Each wooden rotor blade of a drone hangs on a single bolt, and a pair of these parts, one on each face of the blade's root, must carry the pull from the bolt into the wood. With the bolt's axis as datum, a 9.95 mm bush passes through the root there and 4 mm cross pins at 35 and 75 mm outboard; the wood is 10 mm thick and 34 mm wide at the bolt, flat to 100 mm outboard where the flat still reaches about 15 mm toward the leading edge and 24 mm toward the trailing edge, and the finished root must fill a 14 mm fork whose floor lies 47 mm inboard, past which the heel swings when the blade folds. The pair carries 4.1 kN at 1,000 rpm, outdoors, and two blades with two each make 240 a year.

In a root of plain spruce the bush would press with 4,100 / (14 x 10) = 29 MPa, close to what crushes the wood, so metal has to take the bolt and hand the load on over a large area.

The fork leaves 2 mm on each side of the wood: 1.9 mm of aluminium 6061-T6 and 0.1 mm of glue. The pair then sees 4,100 / (2 x 1.9 x 10) = 108 MPa on the bush and 45 MPa in the metal beside it. About 3,900 mm² of glue under each plate would carry the whole pull at 0.5 MPa, and the two pins back it up.

The plate reaches 95 mm outboard and narrows from 34 to 24 mm, so its stiffness fades instead of ending at full width. The heel extends 36 mm inboard with 10 mm corners, which clears the fork's floor at every folding angle.

It is a flat outline with three holes, cut from sheet. Both faces use the same part.

The part in FreeCAD (millimetres):

```python
"""Root plate."""

import math

import FreeCAD as App
import Part
from FreeCAD import Vector

PLATE = 1.9
ROOT_W = 34
HEEL = 36
BLADE_BUSH = 10
DOUBLER_TIP = (95, 12)
ROOT_PINS = (35, 75)
ROOT_PIN_D = 4


def outline(points):
    """A closed face through points (u, v, corner radius)."""
    corners = [Vector(u, v, 0) for u, v, r in points]
    arcs = []
    for i, (u, v, r) in enumerate(points):
        p = corners[i]
        back = (corners[i - 1] - p).normalize()
        ahead = (corners[(i + 1) % len(corners)] - p).normalize()
        half_angle = back.getAngle(ahead) / 2
        setback = r / math.tan(half_angle)
        middle = (back + ahead).normalize() * (r / math.sin(half_angle) - r)
        arcs.append((p + back * setback, p + middle, p + ahead * setback))
    edges = []
    for i, arc in enumerate(arcs):
        edges.append(Part.LineSegment(arcs[i - 1][2], arc[0]).toShape())
        edges.append(Part.Arc(*arc).toShape())
    return Part.Face(Part.Wire(edges))


def both_sides(points):
    """The points of a left half, then those of the right half."""
    return [*points, *((p[0], -p[1], *p[2:]) for p in points[::-1] if p[1])]


half, (end, tip) = ROOT_W / 2, DOUBLER_TIP
plate = outline(both_sides([(-HEEL, half, 10), (20, half, 40), (end, tip, 10)]))
plate = plate.extrude(Vector(0, 0, PLATE))
plate = plate.cut(Part.makeCylinder(BLADE_BUSH / 2, PLATE))
for x in ROOT_PINS:
    plate = plate.cut(Part.makeCylinder(ROOT_PIN_D / 2 + 0.05, PLATE, Vector(x, 0, 0)))

result = plate
Part.show(result)
```
